Design the piece that drives a floor robot's sweeping roller and stays in the robot when the roller is pulled off by hand. Along the roller's axis, from its middle, the roller ends at 109 mm; its soft hexagon bore is 9.92 mm across flats, and another shaft fills it up to 92. Two 608 bearings, 8 mm bore, sit side by side from 111 to 125. A belt pulley with an 8 mm bore and an M4 grub screw occupies 131 to 151, and its belt runs at 145. The belt pulls with up to 130 N and brings 1 N m at peak, at 1,500 rpm. Dust and damp get in. The yearly number is 3,000.

The roller has to slide off while belt and bearings stay put, so the drive is a plug-in hexagon. I turn it from 10 mm hexagon bar in stainless 303, which resists the damp without a coating.

The hexagon is 18 mm long: 16 mm enter the roller, and its end forms the shoulder for the first bearing. It stops 1 mm short of the shaft inside the bore. The soft bore is 0.08 mm narrower than the hexagon, so the roller would catch on a square, sharp end and be shaved when it is pushed back on. The end therefore has a turned lead-in that starts at 9 mm diameter, which enters the bore freely, and widens at 30 degrees to the axis; it takes 2.2 mm at the corners and leaves 13.8 mm of full hexagon in the roller.

From there an 8 mm journal runs 40 mm, through both bearings and the pulley. A flat, 7 mm across, covers the last 20 mm, so the grub screw bears on it and cannot slip round.

The belt pulls 23.5 mm outside the middle of the outer bearing. That bends the journal with 130 × 23.5 = 3.1 N m, or 61 MPa. The bearings' centres are only 7 mm apart, so the outer one carries about 570 N at peak; its life should be tested.

The model, in CadQuery:

```python
"""Drive stub."""

import math
import cadquery as cq

SHEET = 4
FRAME_X = 121
HEX = 10
LEAD_D, LEAD_ANGLE = 9, 30  # lead-in on the hexagon's free end: its small end, and degrees to the axis
JOURNAL = 8
FLAT = 7
BEARING_W = 7
PULLEY_X = -131

STUB_X = 93
start, shoulder = STUB_X, FRAME_X + SHEET - 2 * BEARING_W  # the hexagon's ends
flat = (-PULLEY_X, 20)  # start and length of the drive end's flat
r = JOURNAL / 2


def lead(z):
    """The lead-in's radius at that depth."""
    return LEAD_D / 2 + z * math.tan(math.radians(LEAD_ANGLE))


hexagon = (
    cq.Workplane("XY", origin=(0, 0, start))
    .polygon(6, 2 * HEX / math.sqrt(3))
    .extrude(shoulder - start)
)

# the roller's soft bore slides on over this
lead_in = (
    cq.Workplane("XZ")
    .polyline([(lead(-1), start - 1), (lead(3), start - 1), (lead(3), start + 3)])
    .close()
    .revolve(360, (0, 0, 0), (0, 1, 0))
)

journal = (
    cq.Workplane("XY", origin=(0, 0, shoulder))
    .circle(r)
    .extrude(sum(flat) - shoulder)
    .faces(">Z")
    .chamfer(0.5)
)

drive_flat = (
    cq.Workplane("XY")
    .box(2 * r, 2 * r - FLAT, flat[1], centered=(True, False, False))
    .translate((0, FLAT - r, flat[0]))
)

result = hexagon.cut(lead_in).union(journal).cut(drive_flat)
```
